Behind the wall of a cooking bay, an upright has to take the moment of a powered wok lid down into the cabinet's frame. It stands on a 40 mm wide rail (datum, height 0), against the back of a thin steel wall sheet; a removable back panel leaves 41.5 mm of depth behind that sheet, and a flange closes the space 495 mm up. A 6 mm plate that carries the lid's bracket joins the upright's side between 376 and 475 mm, and if the lid jams it brings in 22 Nm, bending the upright front to back. The lid's far edge lies 0.7 m in front of the upright; 200 are needed a year, in a steamy kitchen.

The post must be stiff front to back, fit in 41.5 mm and join rail, sheet and plate.

I saw it from 40 × 40 × 1.5 mm square tube in 304. It stands flush on the 40 mm rail and leaves 1.5 mm to the back panel. The flat faces give straight welds to the wall sheet in front and to the plate at the side.

The section modulus is about 2.8 cm³, so 22 Nm gives 22,000 / 2,800 = 8 MPa. Stiffness matters more: over its length the post's top turns by 22,000 × 475 / (193,000 × 55,000) = 0.001 rad, or 0.7 mm at a lid edge 0.7 m away. A flat bar of the same weight laid against the sheet would bend far more.

It is 475 mm long. That covers the whole weld of the plate and leaves 20 mm under the flange. Both ends are square cuts and it has no holes.

The part in build123d (millimetres):

```python
"""Lid post."""

from functools import cache
from build123d import *

CUT = Mode.SUBTRACT
TOP = 1290
DECK = 795
SKIN = 1.5
TUBE = 40
TUBE_WALL = 1.5
TUBE_R = 3
FRAME_TOP = DECK - SKIN


@cache
def make_tube(length, wide=TUBE, wall=TUBE_WALL, r=TUBE_R):
    """Square tube along z."""
    with BuildPart() as tube:
        with BuildSketch():
            RectangleRounded(wide, wide, r)
            RectangleRounded(wide - 2 * wall, wide - 2 * wall, r - wall, mode=CUT)
        extrude(amount=length)
    return tube.part


result = make_tube(TOP - SKIN - FRAME_TOP - 20)
```
